Two 100 W motors stand side by side in a robot's wrist, each with its own belt. One plate design must serve both, turned over for the second. Datum: the motor's axis, with u the tensioning direction.
- Motor: 40 mm square, pilot 30 mm, four holes for M4 on a 46 mm circle at 45°. It stands through a window of 45 mm along u by 42 mm.
- M4 threads in the casting: (−11, 26), (11, 26) and (27, −10).
- Travel along u: 3 mm in all.
- Room, travel included: u from −22.6 to 35, v from −22.8 to 33.2 mm.
- Peak belt pull: 124 N.
- 800 a year.

Room is tight, so the outline follows the screws. The body is 42 mm wide, just more than the motor, and runs up to v = 32 to take two screws above the window. The third sits on an ear that reaches u = 33. At the end of the travel the plate is at −22.5 and 34.5 mm, inside the limits.

Three slots, 4.5 mm wide with 3 mm of travel, let the motor slide to tension its belt. They run nearly along the belt's pull, so only the screws' grip holds the plate: tightened to 1.6 N m, three M4 screws clamp with about 2 kN each, and at a friction of 0.15 that holds 900 N against the 124 N pull.

It is 4 mm S235, laser-cut, tapped in a jig and zinc-plated. That gives the M4 motor screws more than five turns of thread. All features go straight through, so the plate works either way up. The pilot hole is 30.3 mm.

CAD program (CadQuery, mm):

```python
"""Wrist motor plate."""

import cadquery as cq

CLEAR = {2.5: 2.9, 3: 3.4, 4: 4.5, 5: 5.5, 6: 6.6, 8: 9, 10: 11}
MOTOR = {"J1": (80, 145, 8, 70, 6, 90, 6, 19, 33), "J2": (100, 180, 10, 95, 6, 115, 8, 19, 33), "J3": (80, 131, 8, 70, 6, 90, 6, 19, 33),
         "J4": (60, 103, 6, 50, 3, 70, 5, 14, 22), "Wrist": (40, 95, 5, 30, 2.5, 46, 4, 8, 30)}
TENSION_TRAVEL = 3
WRIST_PLATE_T = 4
WRIST_PLATE_SCREWS = [(-11, 26), (11, 26), (27, -10)]
WRIST_PLATE_CORNERS = [(-21, -21, 4), (21, -21, 4), (33, -17, 4), (33, -3, 4), (21, 2, 4), (21, 32, 5), (-21, 32, 5)]

plate = (
    cq.Workplane("XY")
    .polyline([(x, y) for x, y, _ in WRIST_PLATE_CORNERS]).close()
    .pushPoints(WRIST_PLATE_SCREWS).slot2D(CLEAR[4] + TENSION_TRAVEL, CLEAR[4])
    .pushPoints([(0, 0)]).circle((MOTOR["Wrist"][3] + 0.3) / 2)
    .pushPoints([(0, 0)]).polarArray(MOTOR["Wrist"][5] / 2, 45, 360, 4).circle(4 / 2)
    .extrude(WRIST_PLATE_T)
)

for x, y, r in WRIST_PLATE_CORNERS:
    plate = plate.edges(cq.selectors.NearestToPointSelector((x, y, WRIST_PLATE_T / 2))).fillet(r)

result = plate
```
